The upper right end of a potting machine's welded base needs a rail between two corner posts. The posts are 60 mm square, their facing sides are 910 mm apart, and the rail's top and outer side must be flush with theirs. A table sheet is screwed down on it with M5 screws, 272 and 585 mm from the front post and 20 mm in from the outer side; the rail can't be reached from inside. A guide beam, welded across its top 660 mm from the front post, may press on it with up to 850 N, and should sink less than 0.5 mm. The base stands indoors and is painted. We build 100 a year.

Posts 60 mm square call for the same outside size, so that top and side come flush without packing. The rail is sawn from 60 × 60 × 2.5 S235 tube, 910 mm long, with square ends for welding.

Taken as resting freely on the posts, it sees 850 × 660 × 250 / 910 = 154 N m under the beam. That gives about 15 MPa and a sag of 0.13 mm, so a thicker wall would only add weight.

A 2.5 mm wall is too thin for a good M5 thread and its inside is closed. The two screws therefore get blind rivet nuts in 7 mm holes, countersunk to 8 mm so that the heads lie flush under the table. The holes sit 10 mm off the tube's middle, where the table's screws fall. They are drilled after the frame is welded, because welding moves the posts.

CAD program (build123d, mm):

```python
"""Right end rail. The origin is the tube's centre; the front post is at -x, the outer side at -y, the table at +z.
TABLE_END_Y counts from the front post's front face, 60 mm before the rail begins."""

from build123d import *

RIGHT = (1, 0, 0)
BACK = (0, 1, 0)
UP = (0, 0, 1)
DOWN = (0, 0, -1)
CUT = Mode.SUBTRACT
STANDING = (Align.CENTER, Align.CENTER, Align.MIN)
RIVET_HOLE = 7
RIVET_HEAD = 8
DEPTH = 1030
TUBE, TUBE_WALL, TUBE_R = 60, 2.5, 4
SPAN = DEPTH - 2 * TUBE
TABLE_DEEP = 680
TABLE_EDGE = 20
TABLE_END_Y = (332, 645)
BEAM_W = 80
TROUGH_FRONT = TABLE_DEEP + BEAM_W
TROUGH_W = DEPTH - TABLE_DEEP - 2 * BEAM_W
TROUGH_Y = TROUGH_FRONT + TROUGH_W / 2


def aim(at, z, x=None):
    """A place at a point, with its own z along z."""
    return Location(Plane(at, x_dir=x, z_dir=z))


def on_z(z, spots):
    return [(x, y, z) for x, y in spots]


def boss(d, spots, way, length, mode=Mode.ADD):
    with Locations(*[aim(spot, way) for spot in spots]):
        Cylinder(d / 2, length, align=STANDING, mode=mode)


def holes(d, spots, way, depth):
    """Through or flat-bottomed holes; at a thread's diameter they are tapped."""
    boss(d, spots, way, depth, CUT)


def rivet_holes(spots, way):
    """Countersunk, so that a rivet nut lies flush in a frame tube's wall."""
    holes(RIVET_HOLE, spots, way, TUBE_WALL)
    with Locations(*[aim(spot, way) for spot in spots]):
        Cone(RIVET_HEAD / 2, RIVET_HOLE / 2, (RIVET_HEAD - RIVET_HOLE) / 2, align=STANDING, mode=CUT)


def oblong(w, h, r=0, spots=((0, 0),)):
    with BuildSketch(mode=Mode.PRIVATE) as shape:
        with Locations(*spots):
            if r >= min(w, h) / 2:
                SlotOverall(max(w, h), min(w, h), rotation=0 if w > h else 90)
            elif r:
                RectangleRounded(w, h, r)
            else:
                Rectangle(w, h)
    return shape.sketch


def prism(sketch, axis, start, end, mode=Mode.ADD):
    """Extrudes a sketch along an axis; it is drawn in (y, z), (x, z) or (x, y)."""
    plane, way = {"X": (Plane.YZ.offset(start), RIGHT), "Y": (Plane.XZ.offset(-start), BACK), "Z": (Plane.XY.offset(start), UP)}[axis]
    extrude(plane * sketch, amount=end - start, dir=way, mode=mode)


def box_tube(w, h, wall, r, axis, length):
    prism(oblong(w, h, r), axis, -length / 2, length / 2)
    prism(oblong(w - 2 * wall, h - 2 * wall, max(r - wall, 0)), axis, -length / 2, length / 2, CUT)


def frame_rail(length, spots=()):
    """A frame tube along x with holes for rivet nuts in its upper wall."""
    with BuildPart() as rail:
        box_tube(TUBE, TUBE, TUBE_WALL, TUBE_R, "X", length)
        if spots:
            rivet_holes(on_z(TUBE / 2, spots), DOWN)
    return rail.part


side = -1

result = frame_rail(SPAN, [(y - DEPTH / 2, side * (TUBE / 2 - TABLE_EDGE)) for y in TABLE_END_Y] + [(TROUGH_Y - DEPTH / 2, 0)] * (side > 0))
```
